The upper body of a toy robot turns on a disc, and this piece holds that disc on top of the column. Please design it for 10,000 a year.

Measure from the disc's axis, y to the rear. The disc is 29.8 mm across and lies on top; four snap pins hold it, at (±10, 0) and (0, ±10). The column's two walls stand at x = ±15.05, each with horizontal pins at y = -20 and y = 10, 5 mm below the disc's joint. Nothing joins at front or rear, where there is room from y = -40 to 20.

All pins are 5.5 mm and reach 9.8 mm in; holes are 5.6 mm with a 6.8 x 0.9 mm recess. Snap pins let go at about 45 N.

Loads: 0.72 N m of turning torque, 11 N of weight, and 0.70 N m tipping forward when both arms are held out.

The torque shares out as 0.72 / (4 x 0.010) = 18 N sideways on each disc pin. Tipping pulls hardest on the rear pin, about 12 N, well under the 45 N at which it lets go.

The walls leave 30.1 mm, so the plate is three cells wide, 29.9 mm. Five cells, 49.9 mm, take in every pin. An open frame of that size would have no hole under the disc's front pin, so a rung crosses the middle and carries it. The two windows left, about 10 mm square, keep the section even.

It is ABS, injection moulded, with pockets between the upright holes. Each long side has five holes on the grid. The short ends stay plain, as nothing joins there.

At the 2.2 mm of the other pockets, the side holes in the three cross rows would cut 0.05 mm through the floors of the twelve pockets there, and leave pinholes with feather edges. So those twelve are 1.2 mm deep, which leaves 4.95 - 1.2 - 2.8 = 0.95 mm over the holes.

CAD program (build123d, mm):

```python
"""Waist plate, about its own middle: the disc's axis stands at y = 10, and the disc's joint lies at z = 5. With its rung it has a hole under each of the disc's four."""

import functools
import math
from build123d import *

P = 10  # pitch
HALF = 4.95  # half a beam's thickness: neighbours stay 0.1 apart
HOLE, WAIST = 5.6, 5.57  # a hole with draft from both faces is narrowest at its waist
RECESS, RECESS_DEEP = 6.8, 0.9  # at each mouth, for a pin's collar or barb
CORNER, WALL = 1.5, 1.4
DRAFT = 0.6
SLOPE = math.tan(math.radians(DRAFT))
POCKET_DEEP, ROW_POCKET_DEEP = 2.2, 1.2  # those in the cross rows lie over the ends of the side holes
X, Y, Z = Vector(1, 0, 0), Vector(0, 1, 0), Vector(0, 0, 1)
SIDES = 1, -1


def toward(at, way):
    """A place whose z points that way."""
    return Plane(origin=at, z_dir=way).location


def row(count, pitch=P):
    return [pitch * (k - (count - 1) / 2) for k in range(count)]


def plate(width, depth, radius=0, at=(0, 0)):
    with BuildSketch() as outline:
        with Locations(at):
            RectangleRounded(width, depth, radius) if radius else Rectangle(width, depth)
    return outline.sketch


def span(x0, x1, y0, y1, radius=0):
    return plate(abs(x1 - x0), abs(y1 - y0), radius, ((x0 + x1) / 2, (y0 + y1) / 2))


def prism(outline, start, end, draft=0, on=Plane.XY):
    """The outline, drawn out from one height over a plane to another; with draft it narrows on its way."""
    height, solids = end - start, []
    for face in outline.faces():
        solid = Solid.extrude_taper(face if face.normal_at().Z > 0 else -face, Z * abs(height), draft) if draft else Solid.extrude(face, Z * height)
        solids.append(solid if solid.center().Z * height > 0 else solid.mirror(Plane.XY))
    return Compound([on.location * Pos(0, 0, start) * solid for solid in solids])


def rise(*sizes, **options):
    add(prism(*sizes, **options))


def cut(*tools):
    add(list(tools), mode=Mode.SUBTRACT)


def turned(*points):
    """A solid of revolution about z through (radius, z) points."""
    with BuildPart() as body:
        with BuildSketch(Plane.XZ):
            Polygon(*points, align=None)
        revolve(axis=Axis.Z)
    return body.part


@functools.cache
def bore(deep, far=0, slope=0):
    """A pin hole from its mouth at z = 0 inward along z; far: the length of a second recess behind it."""
    radius = lambda z: HOLE / 2 + slope * (min(deep, P) - z)
    end = [(RECESS / 2, deep), (RECESS / 2 + 0.03 * far, deep + far), (0, deep + far)] if far else [(0, deep)]
    return turned((0, 0), (RECESS / 2 + 0.03, 0), (RECESS / 2, RECESS_DEEP), (radius(RECESS_DEEP), RECESS_DEEP), (radius(deep), deep), *end)


def bores(mouths, way, deep=P):
    """Straight holes, which cross the upright ones of a beam."""
    return [toward(mouth, way) * bore(deep) for mouth in mouths]


def waisted(places):
    """Holes through one cell along z, with draft from both faces."""
    land = HALF - RECESS_DEEP
    half = [(WAIST / 2 + SLOPE * land, land), (RECESS / 2, land), (RECESS / 2 + 0.03, HALF), (0, HALF)]
    hole = turned(*[(r, -z) for r, z in half[::-1]], (WAIST / 2, 0), *half)
    return [Pos(x, y) * hole for x, y in places]


def waist():
    """What lies between the rings of two neighbouring holes on the x axis."""
    with BuildSketch() as outline:
        Rectangle(3.4, 7.4)
        with Locations((-P / 2, 0), (P / 2, 0)):
            Circle(4.4, mode=Mode.SUBTRACT)
    return outline.sketch


def pockets(places, deep=POCKET_DEEP):
    """The waisted pockets between neighbouring holes, on both faces; places: (x, y, angle)."""
    pair = [prism(waist(), s * HALF, s * (HALF - deep), DRAFT) for s in SIDES]
    return [Pos(x, y) * Rot(0, 0, angle) * pocket for x, y, angle in places for pocket in pair]


def edge_holes(across, along, way, ends=True):
    """The holes in one edge of a frame or beam. At a corner the hole along x has its whole depth, and the other one meets it."""
    # Two core pins can't cross, so that other one is half a cell deep
    xs, ys = row(across), row(along)
    if way.X:
        return bores([(way.X * (xs[-1] + HALF), y, 0) for y in ys], -way, P if across > 2 else P - WALL / 2)
    mouths = [(x, way.Y * (ys[-1] + HALF), 0) for x in xs]
    if along == 1:
        return bores(mouths, -way, HALF)
    return bores(mouths[1:-1], -way) + bores(mouths[:: across - 1], -way, HALF) if ends else []


def ring_holes(across, along, rung=False):
    """The holes through the faces of a frame or beam, and the pockets between them."""
    xs, ys = row(across), row(along)
    rungs = sorted({ys[0], ys[-1], *[0] * rung})
    in_rows = [(x, y, 0) for x in row(across - 1) for y in rungs]
    in_sides = [(x, y, 90) for x in (xs[0], xs[-1]) for y in row(along - 1)]
    return waisted([(x, y) for x in xs for y in ys if abs(x) == xs[-1] or y in rungs]) + pockets(in_rows, ROW_POCKET_DEEP) + pockets(in_sides)


def windows(across, along, rung=False):
    x, y = row(across)[-1] - HALF, row(along)[-1] - HALF
    return [span(-x, x, s * HALF, s * y, 1) for s in SIDES] if rung else [span(-x, x, -y, y, 1)]


across = 3
along = 5
rung = True
ends = False
openings = None
more = ()

with BuildPart() as part:
    rise(plate(P * (across - 1) + 2 * HALF, P * (along - 1) + 2 * HALF, CORNER), -HALF, HALF)
    if min(across, along) > 2:
        cut(*[prism(window, s * HALF, 0, DRAFT) for window in openings or windows(across, along, rung) for s in SIDES])
    cut(*ring_holes(across, along, rung), *[hole for way in (X, -X, Y, -Y) for hole in edge_holes(across, along, way, ends)], *more)

result = part.part
```
